Job: join a side brush's motor plate to the two parallel links that lift it. One piece stands on each side of the links, and both sides of the machine use the same piece.

Use the brush's axis and the plate's top face as datum, x forward. The plate reaches x 84 and is 92 mm wide. The gearbox stands on it, 80 mm square about the axis and 55 mm high.

The two 10 mm link pins cross at x 58.7, 32.7 mm above the plate, and at x 53.4, 132.6 mm above it. The links are 60.5 mm wide over their bushes, centred on the axis.

The lift actuator pulls on the lower pin with up to 1,000 N, shared by two pieces. The brush's torque peaks at 12 N m about its axis. Wet grit everywhere. That makes 400 a year.

This is a flat upright with two pin holes, so I laser-cut it from 4 mm S235, weld its foot to the motor plate and powder coat it with the holes masked.

Its rear edge is straight at x 41, 1 mm clear of the gearbox. No weld bead fits in that gap, so the foot is welded along its two faces only, not round its rear end. The foot is 37 mm wide, and the front edge leans back to leave 27 mm at the top, because the load is largest at the bottom. The actuator's share, 500 N at 32.7 mm, gives 16.4 N m at the foot. Over a section modulus of 4 × 37² / 6 = 913 mm³ that is 18 MPa. The brush's torque puts 12 / 0.066 = 180 N on each piece, at worst another 26 MPa.

The holes are 10.2 mm and sit slightly askew to the foot, which sets the brush's tilt with no shims.  The top ends 14 mm above the upper pin, with both corners rounded by 10 mm.

The model, in build123d:

```python
"""Carrier cheek, lying flat: x forward from the brush's axis, y up, z through the thickness. The plate's top face is at y 47."""

import math
from build123d import *

THICK = 4
PIN_HOLE = 10.2
BRUSH_X = 1015
BRUSH_Y = 460
DISC_Z = 158
BRUSH_TILT = 3
SWING_X = 1315
LINK_X = -46
LINK_Z = (293, 393)
LINK_L = 200
LINK_DROOP = 17
MOUNT_Z = 42
MOUNT_T = 5
SIDES = (-1, 1)
CUT = Mode.SUBTRACT
BRUSHES = [Pos(BRUSH_X, s * BRUSH_Y, DISC_Z) * Rot(0, BRUSH_TILT, 0) for s in SIDES]
LINK_RUN = Vector(-LINK_L, 0, 0).rotate(Axis.Y, -LINK_DROOP)
ROOT_PINS = [[Vector(SWING_X + LINK_X, s * BRUSH_Y, z) for z in LINK_Z] for s in SIDES]  # lower, upper
END_PINS = [[pin + LINK_RUN for pin in side] for side in ROOT_PINS]


def outline(corners):
    """A face inside corners (x, y) or (x, y, radius)."""
    runs = []
    for before, corner, after in zip(corners[-1:] + corners[:-1], corners, corners[1:] + corners[:1]):
        point, radius = Vector(corner[:2]), corner[2] if len(corner) > 2 else 0
        back, ahead = (Vector(before[:2]) - point).normalized(), (Vector(after[:2]) - point).normalized()
        half = math.radians(back.get_angle(ahead)) / 2
        reach = radius / math.tan(half)
        runs.append([point + back * reach, point + (back + ahead).normalized() * (radius / math.sin(half) - radius), point + ahead * reach] if radius else [point])
    with BuildSketch() as sketch:
        with BuildLine():
            for run, following in zip(runs, runs[1:] + runs[:1]):
                if len(run) == 3:
                    ThreePointArc(*run)
                if (run[-1] - following[0]).length > 1e-6:
                    Line(run[-1], following[0])
        make_face()
    return sketch.sketch


pins = [(BRUSHES[0].inverse() * Pos(pin)).position for pin in END_PINS[0]]
with BuildPart() as cheek:
    with BuildSketch():
        add(outline([(41, MOUNT_Z + MOUNT_T), (78, MOUNT_Z + MOUNT_T), (68, pins[1].Z + 14, 10), (41, pins[1].Z + 14, 10)]))
        with Locations(*[(pin.X, pin.Z) for pin in pins]):
            Circle(PIN_HOLE / 2, mode=CUT)
    extrude(amount=THICK)

result = cheek.part
```
